- Pushes a queue of connectors along a channel, 220 mm out and back at 300 mm/s, every few seconds.
- Datum: the top front edge of the moving arm that carries it. Forward is positive, and z is up from the arm's top.
- Arm: its top is 15 wide and 46 long, with M5 threads on the centre line 10 and 36 behind the edge.
- Connector: its rear face waits 248.5 ahead. It is 10 high, with a rib to 17.8.
- Channel: 16 wide, on the arm's centre line. The highest floor is at z 1.5 and a cover lies at z 19.
- A fixed bed begins 240 ahead, and the arm must stop short of it.
- Load: 346 N of push if the queue jams.
- Ten needed a year.

The arm stops 20 mm short of the bed, so the piece has to be long: a bar that reaches 247 ahead of the arm and starts 1.5 mm behind the connector. I mill it in one piece from C45, which stands up to the knocks on its front face.

The bar is 15 wide, with 0.5 a side in the channel, and 16.3 high. It runs 0.7 above the highest floor and 0.5 under the cover, so it touches neither. In a jam it sees 346/(15 x 16.3) = 1.4 MPa of compression. The connector's body takes the push about 3.5 below the bar's middle, which adds 346 x 3.5/(15 x 16.3²/6) = 1.8 MPa of bending. That makes 3.2 MPa at the underside, which is little for C45. Stiffness matters more: under its own weight the tip sinks by less than 0.01 mm.

At the back the piece grows to a head 46 long and 22 high, which matches the arm's top and sits flat on it. Two M5 screws are counterbored into it from above. Their 5.5 holes would let the tip swing 0.5/26 x 270 = 5 mm to either side, so tighten them with the arm forward and the bar centred in the channel. The rear face has a shallow 4.5 hole.

The part in build123d (millimetres):

```python
"""Pusher. Its own origin is the middle of its underside, 100.5 ahead of the arm's top front edge, and forward is -Y.

The sizes below are the machine's, where that edge lies at y 502, z 98.
"""

from typing import NamedTuple
from build123d import *

UP = (0, 0, 1)
BACK = (0, 1, 0)


class Span(NamedTuple):
    """A piece's limits in the frame of its station. Its own origin is the middle of its underside."""
    x: tuple
    y: tuple
    z: tuple

    @property
    def size(self):
        return tuple(high - low for low, high in self)

    @property
    def centre(self):
        return Vector(*((low + high) / 2 for low, high in self))

    @property
    def seat(self):
        return Pos(self.centre.X, self.centre.Y, self.z[0])


class Screws(NamedTuple):
    """A pattern of screws, nuts or pins: where the heads bear, and the way that they face."""
    d: float
    length: float
    spots: list
    way: tuple = UP
    kind: str = "ISO4762"

    def at(self, *frames):
        return self._replace(spots=[(frame * Pos(spot)).position for frame in frames for spot in self.spots], way=turned(frames[0], self.way))


def both(half, middle=0):
    return middle - half, middle + half


def grid(xs, ys, zs):
    return [(x, y, z) for x in xs for y in ys for z in zs]


def turned(frame, way):
    return tuple(round(v, 6) + 0 for v in (frame * Pos(way)).position - frame.position)


CLEARANCE = {3: 3.4, 4: 4.5, 5: 5.5, 6: 6.6, 8: 9, 10: 11}
COUNTERBORE = {3: 6.5, 4: 8, 5: 9.5, 6: 11, 8: 15, 10: 17.5}
TRACK_X, AXIS_Z = 48, 113
STEP = 50
PRESS_Y = -190
INLET_Y, INSERT_Y = 225, PRESS_Y - 4 * STEP - 1
BED_Z = 99.5
TRACK = Span(both(24, TRACK_X), (INSERT_Y - 28, INLET_Y - 37), (93, 117))
FORK_Z = -54
ARM = Span(both(10.5, TRACK_X), (502, 548), (FORK_Z, 98))
PUSHER_HOLE_D = 4.5
PUSHER = Span(both(7.5, TRACK_X), (INLET_Y + STEP / 2 + 5, ARM.y[1]), (ARM.z[1], 120))
PUSHER_BAR_Z = (BED_Z + 0.7, TRACK.z[1] - 0.5)
PUSHER_SCREWS = Screws(5, 25, grid((TRACK_X,), (512, 538), (114,)))
FROM_ABOVE = (Align.CENTER, Align.CENTER, Align.MAX)
CUT = Mode.SUBTRACT


def about(span):
    """Sizes of the station, seen from the piece's own origin."""
    return Locations(span.seat.inverse())


def block(span, mode=Mode.ADD):
    with Locations(span.centre):
        Box(*span.size, mode=mode)


def drill(d, spots, way, deep, above=0):
    with Locations(*[Plane(Vector(spot) + Vector(way) * above, z_dir=way) for spot in spots]):
        Cylinder(d / 2, deep + above, align=FROM_ABOVE, mode=CUT)


def counterbore(*patterns, reach=25):
    for s in patterns:
        drill(CLEARANCE[s.d], s.spots, s.way, s.length)
        drill(COUNTERBORE[s.d], s.spots, s.way, 0, reach)


with BuildPart() as pusher, about(PUSHER):
    block(PUSHER._replace(z=PUSHER_BAR_Z))
    block(PUSHER._replace(y=ARM.y))
    counterbore(PUSHER_SCREWS)
    drill(PUSHER_HOLE_D, [(TRACK_X, PUSHER.y[1], AXIS_Z)], BACK, 4)

result = pusher.part
```
